Inside each side of a combat robot, one shaft takes the motor's gear and passes its torque to two chains. Two shafts a year.

Distances run along the shaft from the outer face of the first bearing.
- Ball bearings 6004 (20 mm bore, inner ring 27 mm outside): 0 to 12 and 88 to 100. The first locates the shaft; the second must let it float. Both outer rings are shut in endways, so the shaft has to slide in the second inner ring.
- Two sprockets, bore 20 mm, hubs end to end from 21.5 to 71.5. Teeth at 24.2 and 49.2, pitch radius 22.9 mm.
- Gear, bore 20 mm, from 71.5 to 87.5, pitch radius 63.8 mm.
- All three have 6 mm keyways, which must stand in line.
- Worst torque: 34 N·m, all into one chain, in both directions and with shocks.
- Sprockets and gear slide on from the second bearing's end.

The bores fix the diameter at 20 mm, so I check that it is enough. At 34 N·m a chain pulls 1.5 kN. Near mid-span, with the gear's force added, the shaft bends with about 38 N·m. Through the keyway that is 58 MPa, with 24 MPa of torsion. In 42CrMo4 this leaves a wide margin for shocks.

A 26 mm collar from 12 to 21.5 stands between the first bearing and the first sprocket. It bears on the inner ring only and gives the hubs their stop.

One keyway for a 63 mm key serves all three hubs. That keeps them in line and needs one milling cut instead of three.

The seats differ by hundredths: 20.01 mm under the locating bearing, 19.98 to 19.99 under the floating one, and 19.96 under the hubs, which must slide. A 6004's bore is 19.99 to 20.00 mm, so on a floating seat of 20.00 mm the ring would grip by up to 0.01 mm and the shaft couldn't float. The floating seat is greased, since the ring can creep on it. The shaft is turned and the keyway milled, then the seats are ground between centres so that they run true to each other. The centre holes are 60° ones, with a 2 mm pilot and 4.25 mm wide at the mouth. In plain 90° cones a 60° centre would stand on its point.

The part in build123d (millimetres):

```python
"""Jackshaft, along z. The first bearing's outer face, the brief's 0, lies at z = 43; this is the inner end."""

from build123d import *

END_PLAY = 0.5
SLIP = 0.04  # play of a keyed hub, off the shaft
K6 = 0.01
FLOAT = 0.015  # the floating seat, ground to 19.98 to 19.99, is this much under the shaft's size
LEAD = 0.5  # lead-in chamfer
SUPPORT_Y = 38
SUPPORT_T = 8
WALL_Y = 140
TOWER_IN = SUPPORT_Y + SUPPORT_T
SEAT = 3
AXLE_D = 20
AXLE_BEARING = (20, 42, 12, 27, 35)  # 6004
SPACER_D, SPACER_L = 26, 9
AXLE_IN, AXLE_OUT = TOWER_IN - SEAT, WALL_Y + SEAT  # the outer faces of a shaft's two bearings
SPROCKET_Y = AXLE_IN + AXLE_BEARING[2] + END_PLAY + SPACER_L
COLLAR_END = AXLE_OUT - AXLE_BEARING[2]
JACK_KEY = (AXLE_D, 6, 6, 63, 3.5)
JACK_KEY_Y = (SPROCKET_Y + COLLAR_END) / 2


def outline(points, corner=0, plane=Plane.XY):
    with BuildSketch(plane) as sketch:
        Polygon(*points, align=None)
        if corner:
            fillet(sketch.vertices(), corner)
    return sketch.sketch


def turned(profile, mode=Mode.ADD, plane=Plane.XY):
    """A profile of (radius, z), revolved about the plane's z."""
    section = outline(profile, plane=Plane(plane.origin, plane.x_dir, -plane.y_dir))
    revolve(section, Axis(plane.origin, plane.z_dir), mode=mode)


def key_floor(key, middle):
    """The floor of a key's seat on the +x side of a shaft, with x along the shaft."""
    return Plane(middle.from_local_coords((key[0] / 2 - key[4], 0, 0)), middle.z_dir, middle.x_dir)


def key_seat(key, z=0):
    with BuildSketch(key_floor(key, Plane.XY.offset(z))) as slot:
        SlotOverall(key[3], key[1])
    extrude(slot.sketch, key[2], mode=Mode.SUBTRACT)


SMALL_CENTRE = (2, 4.25, 4.5)  # 60 degree centre hole: pilot, width at the mouth, depth


def between_centres(profile, centre):
    """A turned shaft with a centre hole in each end."""
    start, end = profile[0][1], profile[-1][1]
    pilot, mouth, deep = centre
    hole = [(0, deep), (pilot / 2, deep - pilot / 2 / 3 ** 0.5), (pilot / 2, (mouth - pilot) / 2 * 3 ** 0.5), (mouth / 2, 0)]
    turned([(r, start + z) for r, z in hole] + profile + [(r, end - z) for r, z in hole[::-1]])


JOURNAL, FLOATING, KEYED = (AXLE_D + K6) / 2, (AXLE_D - FLOAT) / 2, (AXLE_D - SLIP) / 2
INNER_JOURNAL = AXLE_IN + AXLE_BEARING[2]  # where the inner bearing ends


def jackshaft_profile():
    """From the inner end: a journal up to the collar; the long seat of sprockets and gear, and the other journal."""
    collar = SPACER_D / 2
    return ([(JOURNAL - LEAD, AXLE_IN), (JOURNAL, AXLE_IN + LEAD), (JOURNAL, INNER_JOURNAL), (collar, INNER_JOURNAL)],
            [(collar, SPROCKET_Y), (KEYED, SPROCKET_Y), (KEYED, COLLAR_END - 1), (FLOATING, COLLAR_END),
             (FLOATING, AXLE_OUT - LEAD), (FLOATING - LEAD, AXLE_OUT)])


with BuildPart() as shaft:
    between_centres(sum(jackshaft_profile(), []), SMALL_CENTRE)
    key_seat(JACK_KEY, JACK_KEY_Y)

result = shaft.part
```
